- Joins a gripper finger's long rod to its swivel actuator, and carries the finger's weight and bending so that the actuator doesn't.
- Datum: the underside of the gripper's beam; up is positive.
- A bronze bush in the beam, bore 20, from 1 to 12.5, has a flange on top. Above 18 sits the actuator.
- Actuator shaft: 8 across, down to -11, with a flat 3.4 from its axis.
- Finger rod: a tube 14 across with a 9 bore. Its top is at -13 on two fingers and at -21 on the other two; one hub must suit both. The wall that faces the set screws has 5.1 holes 9 and 17 below the top, so that one lies at -30 on every finger.
- Screw heads under the beam leave a circle of 43 free.
- Loads: 2.5 Nm of torque and up to 15 Nm of bending.
- Rod and hub come off for service. Dry paper dust. 400 a year.

Bending should go into the beam, so a 19.92 neck runs in the bronze bush. Over its 11.5 length 15 Nm press with 6 × 15,000 / (20 × 11.5²) = 34 MPa, which bronze bears at this slow swing. The neck itself, bored to 8, sees about 20 MPa.

An actuator screwed down tight would still take bending, though. The neck must lean by 0.08 / 11.5 = 0.007 before both its ends bear in the bush, while the shaft, clamped in a bore of its own size, has no play and would bend first. So the actuator floats. The upper bore ends on a shoulder at -8, where the shaft would reach -11, and this holds the actuator 3 higher. Less the circlip's play of 0.1, the actuator's 2 deep pilot stands 0.9 clear above the beam. The hub is clamped to the shaft while it hangs on its circlip, and the actuator's three M4x30 screws are locked with 0.3 free under their heads. They still reach 30 - 20 - 2.9 - 0.3 = 6.8 into the actuator. The gripper's designer is asked to show the actuator 3 higher and its screws slack; the beam stays as it is. The actuator leans with the hub, by 31 × 0.007 = 0.22 at its rim, and its screws only keep it from turning: 2.5 Nm at 25 from the axis are 100 N. Their play of 0.25 in the beam's 4.5 holes costs the finger about 0.6° each way.

A groove just above the bush takes a circlip, and the finger hangs on it, with the actuator's 0.45 kg. Below the beam the hub widens to 38, inside the free circle and 0.5 clear of the beam.

The lower bore is 14.1 and 25 deep. The rod goes in fully on one side and 17 deep on the other, so one hub serves both heights.

Two M5 set screws enter from the same side: one presses on the shaft's flat, the other holds the rod. Both come out with a hex key.

Everything but the two threads is lathe work, so free-cutting stainless 303 suits it. It needs no coating near paper.

The part in build123d (millimetres):

```python
"""Finger hub. Here z = 0 lies 183 above the underside of the beam."""

import math
from collections import namedtuple
from build123d import *

LEAD_IN = 0.5
SLIP = 0.04
PITCH = {3: 0.5, 4: 0.7, 5: 0.8, 6: 1, 8: 1.25, 10: 1.5, 12: 1.75, 16: 2}
CENTRE = [(0, 0)]
BEAM_UNDER = -183
HUB_TOP, HUB_COLLAR, HUB_END = -166, -203, -221
ROD_TOP = -196
SHAFT_SEAT = -191  # the actuator's shaft stands on this shoulder, which lifts the actuator's pilot out of the beam
ROD_D = 14
SET_SCREWS = [(-188, 3.4), (-213, -4.1)]  # z, and how far in front of the axis each tip bears: on the shaft's flat; through the rod's near wall on its far one
HUB_GROOVE = (19, -170.5, -169.2)


def sign(way):
    return -1 if way[0] == "-" else 1


def point(way, level, spot=(0, 0)):
    u, v = spot
    return Vector({"X": (level, u, v), "Y": (u, level, v), "Z": (u, v, level)}[way[-1]])


def seat(way, level, spot=(0, 0), turn=0):
    """A place whose z points the given way."""
    return Plane(point(way, level, spot), point(way, 0, (1, 0)), point(way, sign(way))).location * Rot(0, 0, turn)


def seats(link, way, level, spots):
    return [link * seat(way, level, spot) for spot in spots]


def outline(corners):
    """A face inside corners (u, v) or (u, v, radius)."""
    spots, edges, ends = [Vector(*c[:2]) for c in corners], [], []
    for k, (corner, p) in enumerate(zip(corners, spots)):
        a, b = (spots[k - 1] - p).normalized(), (spots[(k + 1) % len(spots)] - p).normalized()
        r, half = corner[2] if len(corner) > 2 else 0, math.acos(max(-1, a.dot(b))) / 2
        ends.append((p + a * (r / math.tan(half)), p + b * (r / math.tan(half))))
        if r:
            edges.append(Edge.make_three_point_arc(ends[-1][0], p + (a + b).normalized() * (r / math.sin(half) - r), ends[-1][1]))
    edges += [Edge.make_line(ends[k - 1][1], end[0]) for k, end in enumerate(ends) if (ends[k - 1][1] - end[0]).length > 1e-6]
    face = Face(Wire.combine(edges)[0])
    return face if face.normal_at().Z > 0 else -face


def oblong(u0, u1, v0, v1, r=0):
    return [(u0, v0, r), (u1, v0, r), (u1, v1, r), (u0, v1, r)]


def centred(w, h, r=0, at=(0, 0)):
    return oblong(at[0] - w / 2, at[0] + w / 2, at[1] - h / 2, at[1] + h / 2, r)


def inset(corners, by):
    """Anticlockwise corners, moved inward."""
    spots, moved = [Vector(*c[:2]) for c in corners], []
    for k, (corner, p) in enumerate(zip(corners, spots)):
        a, b = (Vector(0, 0, 1).cross(d).normalized() for d in (p - spots[k - 1], spots[(k + 1) % len(spots)] - p))
        q = p + (a + b) * (by / (1 + a.dot(b)))
        moved.append((q.X, q.Y, max(corner[2] - by, 2) if len(corner) > 2 and corner[2] else 0))
    return moved


def spun(corners, axis="Z", spot=(0, 0), mode=Mode.ADD):
    """A revolve of corners (radius, level)."""
    revolve(seat("+" + axis, 0, spot) * (Plane.XZ * outline(corners)), Axis(point(axis, 0, spot), point(axis, 1)), mode=mode)


Turned = namedtuple("Turned", "outside inside edge", defaults=((), 0.4))


def contour(steps, edge, outward):
    """The corners (radius, z) of one side of a turned piece, with its standing edges chamfered."""
    corners = []
    for k, step in enumerate(steps):
        r0, r1, z0, z1 = step[0] / 2, step[-1 if len(step) > 3 else 0] / 2, step[1], step[2]
        before = outward * (r0 - steps[k - 1][-1 if len(steps[k - 1]) > 3 else 0] / 2) if k else 9
        after = outward * (r1 - steps[k + 1][0] / 2) if k + 1 < len(steps) else 9
        corners += [(r0 - outward * edge, z0), (r0, z0 + edge)] if r0 and before > 1.5 * edge else [(r0, z0)]
        corners += [(r1, z1 - edge), (r1 - outward * edge, z1)] if r1 and after > 1.5 * edge else [(r1, z1)]
    return [c for k, c in enumerate(corners) if not k or c != corners[k - 1]]


def turned(shape):
    inside = shape.inside or [(0, shape.outside[0][1], shape.outside[-1][2])]
    corners = contour(shape.outside, shape.edge, 1) + contour(inside, shape.edge, -1)[::-1]
    spun(corners)


Cut = namedtuple("Cut", "name kind way level size depth spots core pitch through lead_in", defaults=(CENTRE, 0, 0, False, False))


def tapped(name, way, level, d, depth, spots=CENTRE, through=False, pitch=0):
    return Cut(name, "tap", way, level, d, depth, spots, pitch=pitch or PITCH[d], through=through)


def pilot_hole(cut):
    """Diameter and depth of the drilling under a thread or a reamed hole."""
    d, beyond = (round(cut.size - cut.pitch, 2), 2 * cut.pitch) if cut.kind == "tap" else (round(cut.size - 0.2, 1), 1)
    return d, cut.depth + (0 if cut.through else beyond)


def cutter(cut):
    """What one spot of a cut takes away, under z = 0."""
    if isinstance(cut.size, tuple):
        face = outline(centred(*cut.size))
        if cut.kind == "groove":
            face = Face(outline(inset(centred(*cut.size), -cut.core / 2)).outer_wire(), [outline(inset(centred(*cut.size), cut.core / 2)).outer_wire()])
        return Solid.extrude(face, (0, 0, -cut.depth))
    r, z = cut.size / 2, -cut.depth
    side = [(r, 0)] if cut.kind == "cone" else [(r + LEAD_IN, 0), (r, -LEAD_IN), (r, z)] if cut.lead_in else [(r, 0), (r, z)]
    if cut.kind in ("tap", "ream") and not cut.through:
        d, depth = pilot_hole(cut)
        side, z = side + [(d / 2, z), (d / 2, -depth)], -depth
    corners = [(0, r), (r, r), (r, z), (0, z - 0.6 * r)] if cut.kind == "dot" else [(0, 0), *side, (0, z)]
    return Solid.revolve(Plane.XZ * outline(corners), 360, Axis.Z)


def machine(cuts):
    for cut in cuts:
        with Locations(seats(Location(), cut.way, cut.level, cut.spots)):
            add(cutter(cut), mode=Mode.SUBTRACT)


FINGER_HUB = Turned([(28, HUB_END, HUB_COLLAR), (38, HUB_COLLAR, BEAM_UNDER - 0.5), (20 - 2 * SLIP, BEAM_UNDER - 0.5, HUB_TOP)], [(ROD_D + 0.1, HUB_END, ROD_TOP), (5, ROD_TOP, SHAFT_SEAT), (8, SHAFT_SEAT, HUB_TOP)])
FINGER_HUB_CUTS = [tapped("Set screw", "-Y", -step[0] / 2, 5, (step[0] - bore[0]) / 2 + 1.1, [(0, z)], through=True) for (z, _), step, bore in zip(SET_SCREWS, FINGER_HUB.outside[1::-1], FINGER_HUB.inside[::-2])]

with BuildPart() as hub:
    turned(FINGER_HUB)
    spun(oblong(HUB_GROOVE[0] / 2, 11, *HUB_GROOVE[1:]), mode=Mode.SUBTRACT)
    machine(FINGER_HUB_CUTS)

result = hub.part
```
